Design the piece that joins the lift's ball nut to the foot of the sliding column tube. Take the screw's axis and the tube's lower end as datum.

- The tube is 100 mm square outside with 17 mm corner cuts. It has M6 screw ports at (±37.5, ±37.5).
- The ball nut stands inside the tube. Its flange is 48 mm across, with flats 40 mm apart, and has four 5.5 mm holes on a 38 mm circle, on the diagonals.
- The 16 mm screw passes through.
- A fixed 20 mm mast passes at (-33, -16) over the whole 500 mm stroke.
- At the bottom of the stroke your piece lands on a rubber ring, 28 mm outside and 18 mm inside, round the screw.

Everything runs inside an outer tube 110 mm clear. The drive can push or pull with 2,500 N. Indoor, dry; 100 a year.

The thrust enters near the middle and leaves at four corners, so this is a plate in bending. I mill it from aluminium 6061-T6, 12.7 mm thick. Across the row of nut screws, 1,250 N × 24 mm = 30 N m bends a section about 68 mm wide between the holes. That gives roughly 16 MPa.

The outline repeats the tube's octagon, so nothing stands out toward the outer tube. Four 6.6 mm holes pass the M6 screws up into the ports. Four M5 threads go right through for the nut's screws; each carries 2,500 / 4 = 625 N.

The screw gets a 19 mm hole and the mast a 23 mm one. Both leave 1.5 mm all round, so neither rubs when the tube shifts on its guides. The solid ring round the screw hole meets the rubber at the end of the stroke.

CAD program (CadQuery, mm):

```python
"""Nut plate. The screw's axis is x = y = 0. Heights count from the floor: the tube's lower end, on the plate's top face, is z = 540.7."""

import cadquery as cq

SHEET_13 = 12.7
CLEARANCE = {3: 3.4, 4: 4.5, 5: 5.5, 6: 6.6, 8: 9.0}

PLATE_Z = 106
DROP = 400
INNER_W = 100
INNER_CHAMFER = 17
INNER_PORT = 37.5
SUPPORT_FLANGE = 10
BUFFER_H = 12
NUT_PLATE_Z = PLATE_Z + SUPPORT_FLANGE + BUFFER_H + DROP
INNER_Z = NUT_PLATE_Z + SHEET_13
SCREW_D = 16
MAST = (-33, -16)
MAST_D = 20
NUT_SCREW_D = 5
NUT_SCREW_CIRCLE = 38
INNER_SCREW_D = 6

plate = (
    cq.Workplane("XY", origin=(0, 0, NUT_PLATE_Z))
    .box(INNER_W, INNER_W, SHEET_13, centered=(True, True, False))
    .edges("|Z")
    .chamfer(INNER_CHAMFER)
    .faces(">Z")
    .workplane(origin=(0, 0, INNER_Z))
    .hole(SCREW_D + 3)
    .pushPoints([MAST])
    .hole(MAST_D + 3)
    .rarray(2 * INNER_PORT, 2 * INNER_PORT, 2, 2)
    .hole(CLEARANCE[INNER_SCREW_D])
    .polarArray(NUT_SCREW_CIRCLE / 2, 45, 360, 4)
    .hole(NUT_SCREW_D)
)

result = plate
```
